This part closes the wiring well under a drone's hub and carries the power distribution board. Heavy battery current passes here, and the underside is hosed down daily.

Datum: the hub's axis and the face that takes the seal, 2 mm under the hub.

- Seal: a foam ring, 137.5 to 148.5 mm across, 3 mm thick, to be squeezed to 2 mm.
- Fixing: four M4 inserts in the hub, 84 mm out at 30, 150, 210 and 330°.
- Board: 124 mm round, its underside 2.5 mm above the datum, held by four 2.9 mm tapping screws 55 mm out at 60, 120, 240 and 300°.
- Leads out: two of 8.5 mm toward each side (±x), through M16 glands with 22 mm nuts. Four thin ones go toward the tail through an M20 gland, 25 mm across flats, with a 26 mm nut.
- Battery straps pass 49 mm below the datum.
- 400 a year.

The cover sits beside live copper, so it is moulded in flame-retardant PA6-GF30. It is a 182 mm disc, 2 mm thick, with a box of 116 × 72 mm inside hanging from its middle.

The glands set the box's depth. Their centres lie 19 mm under the datum, and the M20 nut is 30 mm over its corners. With a 36 mm deep box it turns 2 mm clear of the floor. The outside ends at 38 mm, 11 mm above the straps.

Gland holes lie across the mould's opening, so they are drilled in a jig, 0.5 mm over the thread. The box's walls lean 1° for release.

Four bosses, 2 mm high, stop the cover on the hub, so the foam is always squeezed from 3 to 2 mm however hard the screws are turned. Four posts rise 2.5 mm for the board, with blind holes for its screws, so no water follows them in.

The part in build123d (millimetres):

```python
"""Board cover. It shuts the well from below and carries the distribution board; every lead leaves its box through a gland. z = 0 is the gasket's seat."""

import math
from build123d import *

DRAFT = 0.6
CLEAR_M4 = 4.5
BOSS_D = 10
DECK_SCREW_R, DECK_SCREW_ANGLES = 84, (30, 150, 210, 330)
GASKET_SQUEEZED = 2
BOARD_POST = 2.5
POST_L = 10
BOARD_SCREW_R = 55
BOARD_SCREW_ANGLES = (60, 120, 240, 300)
COVER_D = 182
COVER_T = 2
COVER_BOX = (116, 72, 36)
COVER_DRAFT = 1
COVER_ROUND = COVER_T / 2  # in its inside corners; outside, one wall more
GLAND_Y, GLAND_DROP = 15.5, 19  # the largest hexagon turns 2 clear of flange and floor
CUT = Mode.SUBTRACT


def lean(depth, angle=DRAFT):
    return depth * math.tan(math.radians(angle))


def polar(r, angle):
    return r * math.cos(math.radians(angle)), r * math.sin(math.radians(angle))


def round_body(profile):
    with BuildPart(mode=Mode.PRIVATE) as body:
        with BuildSketch(Plane.XZ):
            Polygon(*profile, align=None)
        revolve(axis=Axis.Z)
    return body.part


def turned(profile, at=Location(), mode=Mode.ADD):
    """A section [(r, z), ...] revolved about the z of its place."""
    add(at * round_body(profile), mode=mode)


def rod(a, b, d, d_end=None, mode=Mode.ADD):
    """A cylinder or cone from point a to point b."""
    way = Vector(b) - Vector(a)
    turned([(0, 0), (d / 2, 0), ((d_end or d) / 2, way.length), (0, way.length)], Plane(a, z_dir=way).location, mode)


def holes(places, d):
    """Through holes along z."""
    with Locations(*places):
        Cylinder(d / 2, 400, mode=CUT)


def inside_corners(part, least=20):
    """The edges at which two faces meet in a hollow of at least so many degrees."""
    sides = {}
    for face in part.faces():
        for edge in face.edges():
            sides.setdefault(edge, []).append((face.normal_at(edge @ 0.5), edge % 0.5))
    return ShapeList(edge for edge, pair in sides.items() if len(pair) == 2 and pair[1][0].cross(pair[0][0]).dot(pair[0][1]) > math.sin(math.radians(least)))


DECK_SCREWS = [polar(DECK_SCREW_R, a) for a in DECK_SCREW_ANGLES]
BOARD_SCREWS = [polar(BOARD_SCREW_R, a) for a in BOARD_SCREW_ANGLES]
GLAND_PLAY = 0.5


def on_cover_wall(bearing, reach, along):
    """z points out of the cover's drafted wall."""
    return Rot(0, 0, bearing) * Pos(reach / 2 + COVER_T - lean(GLAND_DROP, COVER_DRAFT), along, -GLAND_DROP) * Rot(0, 90 + COVER_DRAFT, 0) * Rot(0, 0, 90)


LEAD_GLANDS = [on_cover_wall(a, COVER_BOX[0], s * y) for a, s in ((0, 1), (180, -1)) for y in (GLAND_Y, -GLAND_Y)]
LOOM_GLAND = on_cover_wall(90, COVER_BOX[1], 0)
GLAND_HOLES = [*[(place, 16 + GLAND_PLAY) for place in LEAD_GLANDS], (LOOM_GLAND, 20 + GLAND_PLAY)]


def cover_box(grow):
    l, w, deep = COVER_BOX
    with BuildPart(mode=Mode.PRIVATE) as p:
        with BuildSketch():
            RectangleRounded(l + 2 * grow, w + 2 * grow, 4 + grow)
        extrude(amount=-deep - grow, taper=COVER_DRAFT)
        fillet(p.edges().group_by(Axis.Z)[0], COVER_ROUND + grow)
    return p.part


machined = True

with BuildPart() as p:
    rod((0, 0, 0), (0, 0, -COVER_T), COVER_D, COVER_D - 0.1)
    add(cover_box(COVER_T))
    add(cover_box(0), mode=CUT)
    fillet(p.faces().sort_by(Axis.Z)[-1].inner_wires()[0].edges(), COVER_ROUND + COVER_T)
    with Locations(*DECK_SCREWS):
        rod((0, 0, 0), (0, 0, GASKET_SQUEEZED), BOSS_D - 1)
    with Locations(*BOARD_SCREWS):
        turned([(0, BOARD_POST), (3.1, BOARD_POST), (3.3, 0), (3.1, BOARD_POST - POST_L - 0.5), (0, BOARD_POST - POST_L - 0.5)])
    fillet(inside_corners(p.part), COVER_ROUND)
    with Locations(*BOARD_SCREWS):
        rod((0, 0, BOARD_POST), (0, 0, BOARD_POST - POST_L + 1.3), 2.4, mode=CUT)
    holes(DECK_SCREWS, CLEAR_M4)
    if machined:
        for place, d in GLAND_HOLES:
            with Locations(place):
                Cylinder(d / 2, 2 * COVER_T + 2, mode=CUT)

result = p.part
```
